A rubber block holds nine cables on top of a robot's elbow. Something has to press it onto its pad and keep it there.

- Block: 64 mm wide, 22 mm high when free and 34 mm long in the direction of the cables. It should end up 21 mm high.
- Pad: 34 mm along the cables and 110 mm across them, of which 28 by 108 mm is flat inside the rounded edges, with two M6 threads 90 mm apart, one on each side of the block.
- The threads in the cast pad may be a little out of place.
- The only loads are the rubber's push and the tug of the cables as the arm moves.
- It must come off with a hexagon key when the harness is changed, and stand workshop dust and splashes.
- 1,500 a year.

The job needs a saddle with two feet, and a strip of 2 mm DC01 with four right-angle bends gives one. It is laser-cut and folded, so it needs no tool of its own, then tumbled to take off the edges, and painted.

Inside it is 64 mm wide and 21 mm high. The feet therefore come to rest on the pad just as the rubber is squeezed by its 1 mm, and the fitter can't overtighten it.

The saddle is 24 mm long, which leaves 5 mm of rubber standing out at each end between the cables and the sheet's edge. Its ends are open, so a strip of adhesive tape under its top keeps the block from creeping out along the cables. The tape peels off when the harness is changed. The feet reach 54 mm from the middle and fit the 110 mm pad. Their outer corners are rounded to 6 mm.

The screw holes are 7.5 mm for M6, which takes up the error of the cast pad's threads and of the bends.

The part in FreeCAD (millimetres):

```python
"""Lead clamp."""

import FreeCAD as App
import Part
from FreeCAD import Vector

CLAMP_WIDE = 64
CLAMP_FOOT = 54
CLAMP_SPAN = 45
SHEET = 2
COMB_HIGH = 21
COMB_CLAMPED = 24

half, side = COMB_CLAMPED / 2, CLAMP_WIDE / 2


def edges_at(shape, *spots):
    """The edges whose centres lie at x, y, z, on either side of the middle."""
    return [e for e in shape.Edges
            if any((Vector(abs(e.CenterOfMass.x), abs(e.CenterOfMass.y), e.CenterOfMass.z) - Vector(*s)).Length < 0.01 for s in spots)]


# Section of the folded sheet, with sharp bends
right = [
    (side, COMB_HIGH),
    (side, 0),
    (CLAMP_FOOT, 0),
    (CLAMP_FOOT, SHEET),
    (side + SHEET, SHEET),
    (side + SHEET, COMB_HIGH + SHEET),
]
section = [Vector(-half, y, z) for y, z in right] + [Vector(-half, -y, z) for y, z in reversed(right)]
piece = Part.Face(Part.makePolygon(section + section[:1])).extrude(Vector(COMB_CLAMPED, 0, 0))

# Bends of one thickness inside
piece = piece.makeFillet(SHEET, edges_at(piece, (0, side, COMB_HIGH), (0, side + SHEET, SHEET)))
piece = piece.makeFillet(2 * SHEET, edges_at(piece, (0, side, 0), (0, side + SHEET, COMB_HIGH + SHEET)))

# Corners of the feet
piece = piece.makeFillet(6, edges_at(piece, (half, CLAMP_FOOT, SHEET / 2)))

# Loose holes for M6
for y in (-CLAMP_SPAN, CLAMP_SPAN):
    piece = piece.cut(Part.makeCylinder((6 + 1.5) / 2, SHEET + 2, Vector(0, y, -1)))

result = piece
Part.show(result)
```
